Pupils take hold of the rear arm of this teaching robot, so the sensor board and wiring on top of it need a cover, 2,000 a year. Seen from the shoulder axis and the line from there to the elbow, two side plates measure 40 mm over their outer faces and end 59.5 mm above the line; between them lies a board 26 mm wide, from 16 to 119 mm along, with its top at 59.6 mm, and under it cross bars with 2.4 mm holes at 32 and 103 mm. A 6 mm cable leaves at each end through a rubber grommet made for a 9 mm hole, 55.7 mm up at the shoulder and 58 mm up at the elbow, and the whole arm swings through a slot 46 mm wide.

The slot decides the width. With 0.2 mm of play over the plates, a 1.8 mm wall and 1° of draft, the cover is 44.6 mm across at its lowest edge, which leaves 0.7 mm each side.

It is moulded in ABS as one open hood. The top lies at 66.6 mm, with 7 mm rounded edges for the hand, and the end walls lean 25°.

Two bosses stand on the board exactly over the bars. A tapping screw from below passes bar and board into each boss, so it clamps board and cover together and no screw shows on top. The bosses are cored to within 1.1 mm of the outer skin, because a solid root would leave a sink mark there.

The cable holes are notches open at the bottom. The cover can thus be lowered over a cable that is already plugged in, and the mould needs no side slides.

The model, in build123d:

```python
"""Rear cover."""

import math
from build123d import *

BOARD_THICK = 1.6
DRAFT = 1
REAR_HALF = 20
PLATE_TOP = 59.5  # under the covers
BAR = 6
BAR_UNDER = 52
REAR_BARS = [(32, 0), (103, 0)]
ARM_BOARD_AT = BAR_UNDER + BAR
COVER_WALL = 1.8
COVER_GAP = 0.2
REAR_COVER_TOP, REAR_COVER_ROUND = 66.6, 7
COVER_END_LEAN = 25
REAR_COVER = (7, 128.5)  # ends of the flat top
REAR_SKIRT = [(-12, 52.5), (1, 52.5), (38, 46.7), (40, 43.7), (95, 43.7), (97, 46.7), (134, 52.5), (147, 52.5)]
NOTCH_D = 9
SHOULDER_NOTCH = 55.7
REAR_ELBOW_NOTCH = 58
LOW = (Align.CENTER, Align.CENTER, Align.MIN)


def tan(degrees):
    return math.tan(math.radians(degrees))


def cos(degrees):
    return math.cos(math.radians(degrees))


def polar(radius, degrees):
    return radius * cos(degrees), radius * cos(degrees - 90)


def contour(corners, plane=Plane.XY):
    """A polygon; a corner with a third number is rounded to that radius."""
    points = [c[:2] for c in corners]
    if sum(a[0] * b[1] - b[0] * a[1] for a, b in zip(points, points[1:] + points[:1])) < 0:
        points.reverse()
    with BuildSketch(plane) as sketch:
        Polygon(*points, align=None)
        for x, y, radius in (c for c in corners if len(c) == 3):
            fillet(sketch.vertices().sort_by_distance((x, y, 0))[0], radius)
    return sketch.sketch


def lever(*eyes):
    """The outline drawn tight round circles (x, y, radius), given anticlockwise."""
    turns = [math.degrees(math.atan2(b[1] - a[1], b[0] - a[0]) - math.acos((a[2] - b[2]) / math.dist(a[:2], b[:2]))) for a, b in zip(eyes, eyes[1:] + eyes[:1])]
    rim = lambda eye, turn: Vector(eye[:2]) + Vector(polar(eye[2], turn))
    with BuildSketch() as sketch:
        with BuildLine():
            for k, eye in enumerate(eyes):
                sweep = (turns[k] - turns[k - 1]) % 360
                ThreePointArc(rim(eye, turns[k - 1]), rim(eye, turns[k] - sweep / 2), rim(eye, turns[k]))
                Line(rim(eye, turns[k]), rim(eyes[(k + 1) % len(eyes)], turns[k]))
        make_face()
    return sketch.sketch


COVER_LOW = 36


def cover_body(half, start, end, top, edge, inset):
    """A drafted, round-edged hood over plates that are so far apart, so far inside its skin."""
    with BuildPart() as hood:
        for z in (COVER_LOW, top - inset):
            longer = (top - z) * tan(COVER_END_LEAN) - inset / cos(COVER_END_LEAN)
            wider = COVER_GAP + COVER_WALL + (PLATE_TOP - z) * tan(DRAFT) - inset
            with BuildSketch(Plane.XY.offset(z)):
                with Locations(((start + end) / 2, 0)):
                    Rectangle(end - start + 2 * longer, 2 * (half + wider))
        loft(ruled=True)
        fillet([e for e in hood.edges() if e.center().Z > COVER_LOW + 1], edge - inset)
    return hood.part


def rear_hood(inset):
    return cover_body(REAR_HALF, *REAR_COVER, REAR_COVER_TOP, REAR_COVER_ROUND, inset)


def notch_plane(end, top, way, height):
    """On the outside of a cover's end wall, where the harness leaves it."""
    return Plane((end + way * (top - height) * tan(COVER_END_LEAN), 0, height), x_dir=(0, way, 0), z_dir=(way * cos(COVER_END_LEAN), 0, cos(90 - COVER_END_LEAN)))


REAR_NOTCHES = [notch_plane(REAR_COVER[0], REAR_COVER_TOP, -1, SHOULDER_NOTCH), notch_plane(REAR_COVER[1], REAR_COVER_TOP, 1, REAR_ELBOW_NOTCH)]


def under_skirt(skirt, notches, reach):
    """All that lies under a cover's lower edge, with the harness's notches in its end walls; these end at the skin."""
    with BuildPart() as under:
        extrude(contour([*skirt, (skirt[-1][0], COVER_LOW - 10), (skirt[0][0], COVER_LOW - 10)], Plane.XZ), reach, both=True)
        for wall in notches:
            extrude(wall * lever((0, -12, NOTCH_D / 2 + 0.3), (0, 0, NOTCH_D / 2)), -1.5 * COVER_WALL)
    return under.part


def rear_openings(reach):
    return under_skirt(REAR_SKIRT, REAR_NOTCHES, reach)


def cover_bosses(bars, top):
    foot = ARM_BOARD_AT + BOARD_THICK
    with Locations(*[(*p, foot) for p in bars]):
        Cone(2.2, 2.4, top - COVER_WALL + 0.5 - foot, align=LOW)
        Cone(0.9, 0.8, top - 1.1 - foot, align=LOW, mode=Mode.SUBTRACT)


with BuildPart() as cover:
    add(rear_hood(0))
    add(rear_hood(COVER_WALL), mode=Mode.SUBTRACT)
    add(rear_openings(30), mode=Mode.SUBTRACT)
    cover_bosses(REAR_BARS, REAR_COVER_TOP)

result = cover.part
```
